Background: in the base joint of a robot, an intermediate gear links the motor's pinion to the centre wheel. All positions are measured from the room's back wall.

- It turns on a fixed, hardened stud of 19.99 mm, in a drawn-cup needle bearing 20 × 26 × 20.
- The stud's clear length is 26.2 mm from the wall to its head. A hardened washer, 20 × 35 × 1, lies at each end.
- Pinion: 24 teeth, 55 mm away. Wheel: 84 teeth, 115 mm away on the opposite side, in one line. Both are module 2, 20°, with teeth from 5 to 25 mm off the wall.
- Pinion torque 20 N m peak, both ways, up to 4,500 rpm.
- Oil bath.
- One per robot, 1,000 robots a year.

The two distances give 31 teeth of module 2. Pinion and wheel press from opposite sides, so every tooth is bent both ways in each turn, by 20 / 0.024 = 833 N. Over 20 mm of width that is some 58 MPa. Hobbed and case-hardened 16MnCr5 carries it. The bearing takes both forces together, 1.7 kN.

The teeth have to stand 5 mm off the wall. A hub of 36 mm diameter and 3.8 mm length on that side reaches the washer and sets the distance. The gear is 23.8 mm long in all; between the washers there are 24.2 mm, so 0.4 mm of end play remains.

A drawn cup takes its roundness and size from its seat. The bore is therefore 25.98 mm with a close tolerance, which grips the 26 mm cup. Under the tooth roots 15.5 mm of steel keeps it round.

The part in CadQuery (millimetres):

```python
"""Short idler. z runs toward the room's back wall, which lies at z = 25: teeth from 0 to 20, hub from there to 23.8."""

import math
import cadquery as cq

LEAD_IN = 0.5
HK2020_SEAT = 25.98  # a drawn cup takes its size from its seat: N6 in steel, R6 in aluminium
BACKLASH = 0.04  # modules, off each gear; the shop has no gear grinder, so the hardened flanks are superfinished in a vibratory bowl

module, teeth, width = 2, 31, 20
hub_diameter, hub_length = 36, 3.8


def polar(radius, degrees):
    return radius * math.cos(math.radians(degrees)), radius * math.sin(math.radians(degrees))


def tooth_angle(module, teeth, r, backlash=BACKLASH):
    """Half the angle that a 20 degree involute tooth fills at radius r."""
    pitch = module * teeth / 2
    involute = lambda radius: math.tan(a := math.acos(min(pitch * math.cos(math.radians(20)) / radius, 1))) - a
    return math.degrees((math.pi / 2 - backlash) * module / 2 / pitch + involute(pitch) - involute(r))


def teeth_sketch(module, teeth):
    pitch = module * teeth / 2
    tip, root = pitch + module, pitch - 1.25 * module
    foot = max(pitch * math.cos(math.radians(20)), root + 0.3 * module)
    middle = (foot + tip) / 2
    half = lambda r: tooth_angle(module, teeth, r)
    heel, step = half(foot) + math.degrees(0.16 * module / root), 360 / teeth
    sketch = cq.Workplane("XY").moveTo(*polar(root, heel - step))
    for a in (step * k for k in range(teeth)):
        sketch = (
            sketch.lineTo(*polar(root, a - heel))
            .lineTo(*polar(foot, a - half(foot)))
            .threePointArc(polar(middle, a - half(middle)), polar(tip, a - half(tip)))
            .threePointArc(polar(tip, a), polar(tip, a + half(tip)))
            .threePointArc(polar(middle, a + half(middle)), polar(foot, a + half(foot)))
            .lineTo(*polar(root, a + heel))
        )
    return sketch.close()


length = width + hub_length
hub = (
    cq.Workplane("XY", origin=(0, 0, width))
    .circle(hub_diameter / 2)
    .extrude(hub_length)
    .faces(">Z")
    .edges()
    .chamfer(LEAD_IN)
)
# the bore, with a lead-in at both ends
r = HK2020_SEAT / 2
bore = (
    cq.Workplane("XZ")
    .polyline([
        (0, 0),
        (r + LEAD_IN, 0),
        (r, LEAD_IN),
        (r, length - LEAD_IN),
        (r + LEAD_IN, length),
        (0, length),
    ])
    .close()
    .revolve(360, (0, 0), (0, 1))
)
wheel = teeth_sketch(module, teeth).extrude(width).union(hub).cut(bore)

result = wheel
```
